Two identical pieces together hold a stainless KF 16 gauge elbow against a flat on a vacuum pump's inlet collar, outside the vacuum. Measured out from that flat, the elbow's Ø30 flange begins at 3.9 mm, set by a Ø18 metal centring ring, is 3 mm thick at its rim and has a back sloping at 15°; its Ø19.05 tube starts to bend at 13.9 mm and ends in a second Ø30 flange, and the flat has four M4 threads at the corners of a square on Ø38.1. Someone may tug the gauge with 100 N, 40 mm out from the flange face, and the pair may overhang the 39 mm high collar by no more than 1 mm at top and bottom; 2,400 pieces a year.

A closed ring would not pass the elbow's flanges, so each piece is a half with its seat open to one side, 39 × 19.5 × 9.5 mm. It is milled from C360 brass, which cuts fast and does not gall on stainless steel; its zinc is harmless outside the vacuum. The Ø30.6 pocket ends in a 15° seat that narrows to Ø26, so it grips 2 mm of the flange's back and clears the tube by 3.5 mm. The pocket's depth holds the clamp 0.4 mm off the flat, so the screws press the flange onto its centring ring and not the clamp onto the collar. The Ø4.5 screw holes keep 1.5 mm of metal beside the pocket. A tug of 100 × 40 = 4,000 N·mm, over 18 mm from the ring's far edge to the centroid of one half's seat, loads that half with 222 N. Spread along the 3.1 mm ledge, that is 222 × 1.3 / (47 × 3.1² / 6) = 4 MPa. The screws load it more, as all their pull passes through the seat. At 0.5 N·m each pulls about 500 / (0.2 × 4) = 625 N, so a half carries 1,250 N, or 1,472 N with the tug, and its ledge sees 25 MPa. The 4.9 mm wall between the two screws is the weak spot: with all of that at the middle of their 26.9 mm spacing it sees 1,472 × 26.9 / 4 / (4.9 × 9.5² / 6) = 134 MPa, where half-hard C360 yields near 310 MPa. The screws are therefore tightened to 0.5 N·m and not to the 2 N·m or so that an M4 screw could take, which might bend the clamp.

CAD program (FreeCAD, mm):

```python
"""Clamp half. z = 0 is its face toward the collar, 0.4 mm out from the flat; z runs outward along the flange's axis."""

import math
import FreeCAD as App
import Part
from FreeCAD import Vector

RING_WEB = 3.9
KF_R = 15
KF_T = 3
KF_SLOPE = math.tan(math.radians(15))
CLAMP_W, CLAMP_T, CLAMP_SPLIT, CLAMP_GAP, CLAMP_CORNER = 39, 9.5, 1.4, 0.4, 2
CLAMP_BORE_R = 13
CLAMP_SEAT_R = 15.3
CLAMP_BOLT_R = 19.05


def kf_back(r):
    """Thickness of a KF 16 flange at radius r."""
    return KF_T + (KF_R - r) * KF_SLOPE


def clamp_seat(r):
    return RING_WEB - CLAMP_GAP + kf_back(r)


clamp = Part.makeBox(CLAMP_W, CLAMP_W / 2, CLAMP_T, Vector(-CLAMP_W / 2, CLAMP_SPLIT / 2, 0))
corners = [e for e in clamp.Edges
           if e.CenterOfMass.y > CLAMP_W / 2 and abs(e.CenterOfMass.z - CLAMP_T / 2) < 0.01]
clamp = clamp.makeFillet(CLAMP_CORNER, corners)

seat_low = clamp_seat(CLAMP_SEAT_R)
seat_high = clamp_seat(CLAMP_BORE_R)
seat = Part.makeCylinder(CLAMP_SEAT_R, seat_low)
slope = Part.makeCone(CLAMP_SEAT_R, CLAMP_BORE_R, seat_high - seat_low, Vector(0, 0, seat_low))
bore = Part.makeCylinder(CLAMP_BORE_R, CLAMP_T)
clamp = clamp.cut(seat).cut(slope).cut(bore)

for angle in (45, 135):
    a = math.radians(angle)
    position = Vector(CLAMP_BOLT_R * math.cos(a), CLAMP_BOLT_R * math.sin(a), -1)
    clamp = clamp.cut(Part.makeCylinder(2.25, CLAMP_T + 2, position))

result = clamp.removeSplitter()
Part.show(result)
```
